Two of these blades form a folding drone propeller that turns clockwise seen from above; 300 are needed a year, for use outdoors in rain and dust. Each swings on an upright pivot 30 mm from the shaft, on a bronze bush 14 mm in outside diameter and 10 mm long, between flat washers of 20 mm diameter that leave it 10 mm of height, and no part may lie more than 370 mm from the pivot, because the next rotor is near. The pair must lift 59 N at about 2,500 rpm for some 2.3 N m and 127 N at 3,770 rpm, and at 3,850 rpm each blade pulls outward with an estimated 1.6 kN.

A twisted aerofoil needed 300 times a year, always with the same weight, justifies a mould. I choose PA6 with 30 % glass for stiffness and fatigue.

The blade reaches 356 mm from its pivot. The chord is widest, 64 mm, at 80 mm out, where the section is pitched about 23°; near the tip the pitch falls to about 10°. The tip is swept back and turned down.

The root is a 24 mm eye, 10 mm thick, bored for a press fit on the bush. Beside the hole stand two walls of 5 mm, so the pull gives 1,600 N / (2 × 5 × 10) mm² = 16 MPa there.

The neck runs into the eye without a step. Solid, it would be too thick to mould well, so two flutes thin its walls. They lie in the upper side, which lift compresses, and leave the stretched side smooth. The blade rises 1° outward, so the pull unbends the neck against the lift.

CAD program (build123d, mm):

```python
"""Blade CW."""

import math
from build123d import *

ROOT_D = 24
ROOT_T = 10
BUSH_D = 14
BLADE_EDGE, NECK_EDGE, NECK_LENGTH, EDGE_CROWN = 0.9, 11.6, 56, 0.05  # crowned land along both edges; it grows toward the root, so that the neck runs into the eye without a step
NECK_FLUTES = [[(5, 9, 0.8), (8.6, 6.2, 6), (10.6, 1.8, 1.2), (64, 1.8), (64, 9), (20, 8, 60)], [(5, -9, 0.8), (19, -8.2, 20), (34, -13, 20), (64, -13), (64, -1.8), (10.6, -1.8, 1.2), (8.6, -6.2, 6)]]
FLUTE_DRAFT, NECK_SKIN, FLUTE_RUN_OUT = 1.5, 3.2, 2.4  # the wall under them at the pivot, and the angle at which it thickens until they end
BLADE_CONE = 1  # the blade rises outward, so that its pull unbends the neck
BLADE = [(1, 10.8, 0, -10.8, 0, 11.6), (20, 12, 0.2, -12.6, -0.6, 9.2), (36, 14, 3.5, -22, -5.5, 7.4), (56, 17, 6.5, -34, -12.5, 5.6), (80, 19, 7.5, -40, -17, 4.5),
         (110, 19.5, 7.5, -39, -16, 4.2), (145, 19, 6.5, -34, -12.5, 4), (185, 17.5, 5.5, -29, -9.5, 3.7), (225, 16, 4.5, -25, -7, 3.4), (265, 14, 3, -21, -5.5, 3),
         (300, 12, 1.5, -18.5, -5, 2.7), (324, 10, 0.5, -17, -4.5, 2.4), (338, 6, -1, -17, -5.5, 2.1), (348, -3, -6.5, -19, -9, 1.8), (356, -15, -13, -22, -14, 1.4)]
TOP = (Align.CENTER, Align.CENTER, Align.MAX)


def half_section(points):
    """The half section (r, z) of a turned piece."""
    with BuildSketch(Plane.XZ) as section:
        Polygon(*points, align=None)
    return section.sketch


def outline(corners, plane=Plane.XY):
    """A polygon through corners (x, y) or (x, y, radius)."""
    with BuildSketch() as shape:
        Polygon(*[c[:2] for c in corners], align=None)
        for radius in sorted({c[2] for c in corners if len(c) == 3}):
            places = [c[:2] for c in corners if c[2:] == (radius,)]
            fillet([v for v in shape.vertices() if any(math.dist(p, (v.X, v.Y)) < 0.001 for p in places)], radius)
    return plane * shape.sketch


def holes(plane, points, d, depth):
    with Locations(plane), Locations(*points):
        Cylinder(d / 2, depth, align=TOP, mode=Mode.SUBTRACT)


def level(z):
    return Plane.XY.offset(z)


AEROFOIL = [(0, 0), (0.04, 0.45), (0.14, 0.82), (0.32, 1), (0.55, 0.85), (0.8, 0.45), (1, 0)]  # shares of the chord and of the thickness


def camber_line(x, lead_y, lead_z, trail_y, trail_z, hand):
    """hand 1 turns anticlockwise seen from above."""
    camber, rise = 0.035 * max(lead_y - trail_y - 21, 0), max(x - ROOT_D / 2, 0) * math.tan(math.radians(BLADE_CONE))
    return [(x, hand * (lead_y + (trail_y - lead_y) * s), rise + lead_z + (trail_z - lead_z) * s + camber * 4 * s * (1 - s)) for s, _ in AEROFOIL]


def blade_section(row, hand):
    line, thick = camber_line(*row[:5], hand), row[5]
    land = BLADE_EDGE + (NECK_EDGE - BLADE_EDGE) * math.cos(math.pi / 2 * min(row[0] / NECK_LENGTH, 1)) ** 2
    back, belly = ([(x, y, z + side * (land + (thick - land) * f) / 2) for (x, y, z), (_, f) in zip(line, AEROFOIL)] for side in (1, -1))
    steps = [math.sqrt(s) for s, _ in AEROFOIL]
    crown = Vector(0, hand * EDGE_CROWN * land, 0)
    return Face(Wire([Edge.make_spline([Vector(p) for p in back], parameters=steps), Edge.make_spline([Vector(back[-1]), Vector(line[-1]) - crown, Vector(belly[-1])]),
                      Edge.make_spline([Vector(p) for p in belly], parameters=steps), Edge.make_spline([Vector(belly[0]), Vector(line[0]) + crown, Vector(back[0])])]))


def faired(rows, count):
    """Rows at even stations, on curves that pass through the given ones without overshoot."""
    rates = [[(v - u) / (b[0] - a[0]) for u, v in zip(a, b)] for a, b in zip(rows, rows[1:])]
    slopes = [rates[0], *([2 * p * q / (p + q) if p * q > 0 else 0 for p, q in zip(a, b)] for a, b in zip(rates, rates[1:])), rates[-1]]
    for n in range(count):
        x = rows[0][0] + (rows[-1][0] - rows[0][0]) * n / (count - 1)
        k = max(i for i, row in enumerate(rows[:-1]) if row[0] <= x)
        step = rows[k + 1][0] - rows[k][0]
        t = (x - rows[k][0]) / step
        yield [(1 + 2 * t) * (1 - t) ** 2 * a + t * (1 - t) ** 2 * step * p + t * t * (3 - 2 * t) * b + t * t * (t - 1) * step * q
               for a, b, p, q in zip(rows[k], rows[k + 1], slopes[k], slopes[k + 1])]


hand = -1

r, half = ROOT_D / 2, ROOT_T / 2
with BuildPart() as wing:
    loft([blade_section(row, hand) for row in faired(BLADE, 30)])
    with Locations((0, 0, half + 1), (0, 0, -half - 1)):  # the eye's faces run on into the neck
        Box(2 * BLADE[1][0], 2 * ROOT_D, 2, mode=Mode.SUBTRACT)
with BuildPart() as flutes:
    for corners in NECK_FLUTES:
        extrude(outline([(x, hand * y, *radius) for x, y, *radius in corners], level(ROOT_T)), 2 * ROOT_T, dir=(0, 0, -1), taper=FLUTE_DRAFT)
    add(Pos(0, 0, NECK_SKIN) * Rot(0, -FLUTE_RUN_OUT, 0) * wing.part, mode=Mode.INTERSECT)
with BuildPart() as part:
    add(wing.part)
    revolve(half_section([(0, -half), (r - 0.4, -half), (r, 0), (r - 0.4, half), (0, half)]), Axis.Z)
    add(flutes.part, mode=Mode.SUBTRACT)
    holes(level(half), [(0, 0)], BUSH_D - 0.05, ROOT_T)

result = part.part
```
